An encoder behind a servo motor has its own small shaft, driven through a sliding cross coupling. That shaft is yours.

Zero is the front face of the first bearing's inner ring; plus is to the rear. Two 688 bearings (8 × 16 × 5 mm) fill 0 to 10.2 mm, and a hub with an 8 mm bore sits from 10.2 to 16.2 mm. All are bonded on. In front, the housing has a lip with a 13.5 mm bore, whose face is at -1.5 mm. The motor's shaft ends at -10.5 mm, and can come 1.05 mm closer or go as far away. The coupling's tongue towards you is 5 mm high and 18 mm long. It touches only on pads 7 to 9 mm from the axis, 5.08 mm across, and wants to be squeezed by 0.08 mm in all. Speed is 3000 rpm, torque below 0.2 N·m. Angle errors go straight into the reading. 10,000 a year.

The load is tiny; accuracy decides. Stainless steel 303 turns cleanly and needs no plating, which would spoil the fits.

The front is a head of 19 mm, since the coupling's pads reach 9 mm from the axis and must stay inside the slot. The slot is 5 mm wide, which springs the prongs by the 0.08 mm asked, and its flanks are held to 0.01 mm. It is 5.3 mm deep, so the 5 mm tongue never bottoms. The head is 7 mm long, which leaves 1.7 mm under the slot and 0.5 mm to the housing's lip. Its front face lies 1.5 mm from the motor's shaft, more than the 1.05 mm that it may lose.

A 10.4 mm shoulder then passes through the lip and bears on the inner ring only. Behind it, one journal of 7.98 mm carries both bearings and the hub, with 0.02 mm for the adhesive. It is turned in one go, so all three run true to each other. The whole shaft is 25.2 mm long.

The part in CadQuery (millimetres):

```python
"""Encoder shaft.

Its z points to the rear from the head's front face, which lies 9 mm in front of the first bearing's inner ring. Names that end in _Z are stations behind the motor's mounting face.
"""

import cadquery as cq

FLANGE_T = 12
HOUSING_L = 84
BRACKET_L = 48
LEAD_IN = 0.5
REAR_BEARING = (25, 52, 15)
ENCODER_BEARING = (8, 16, 5)
REAR_BEARING_Z = 248
FLOAT_FIT = 0.02
SHEET_T, SHEETS = 0.5, 260  # the stack is gauged under the press, and sheets are added or left out until it is within 0.25 of its length
STACK_L = SHEET_T * SHEETS
END_PLATE_T = 4
TONGUE_W = 5
TONGUE_SLOT = 5.3
COUPLING_GAP, ENCODER_HEAD_D, ENCODER_HEAD_L = 1.5, 19, 7  # between the shafts: 0.45 to 2.55 with all lengths at their limits and hot, so 2 of each tongue always bears
PRELOAD_GAP = 0.2  # between the encoder's bearings
BASE_SEAT = -2
DISC_HUB_L = 6
INNER_SHOULDER_D = 10.4
STACK_Z = FLANGE_T + HOUSING_L + END_PLATE_T
STACK_END_Z = STACK_Z + STACK_L
BRACKET_Z = STACK_END_Z + END_PLATE_T
SHAFT_END_Z = REAR_BEARING_Z + REAR_BEARING[2] + 6.5
ENCODER_SHAFT_Z = SHAFT_END_Z + COUPLING_GAP
BASE_Z = BRACKET_Z + BRACKET_L
ENCODER_BEARING_Z = BASE_Z + BASE_SEAT
ENCODER_BEARINGS_L = 2 * ENCODER_BEARING[2] + PRELOAD_GAP
DISC_HUB_Z = ENCODER_BEARING_Z + ENCODER_BEARINGS_L

ENCODER_SHOULDER, JOURNAL_D = ENCODER_BEARING_Z - ENCODER_SHAFT_Z, ENCODER_BEARING[0] - FLOAT_FIT
ENCODER_SHAFT_L = DISC_HUB_Z + DISC_HUB_L - ENCODER_SHAFT_Z
# A half section through the axis, from (radius, z).
ENCODER_SHAFT = [(ENCODER_HEAD_D / 2 - 0.3, 0), (ENCODER_HEAD_D / 2, 0.3), (ENCODER_HEAD_D / 2, ENCODER_HEAD_L), (INNER_SHOULDER_D / 2, ENCODER_HEAD_L), (INNER_SHOULDER_D / 2, ENCODER_SHOULDER),
                 (JOURNAL_D / 2, ENCODER_SHOULDER), (JOURNAL_D / 2, ENCODER_SHAFT_L - LEAD_IN), (JOURNAL_D / 2 - LEAD_IN, ENCODER_SHAFT_L)]

shaft = (
    cq.Workplane("XZ")
    .polyline([(0, 0), *ENCODER_SHAFT, (0, ENCODER_SHAFT_L)])
    .close()
    .revolve(360, (0, 0, 0), (0, 1, 0))
    .cut(cq.Workplane("XY").box(TONGUE_W, 2 * ENCODER_HEAD_D, TONGUE_SLOT, centered=(True, True, False)))
)

result = shaft
```
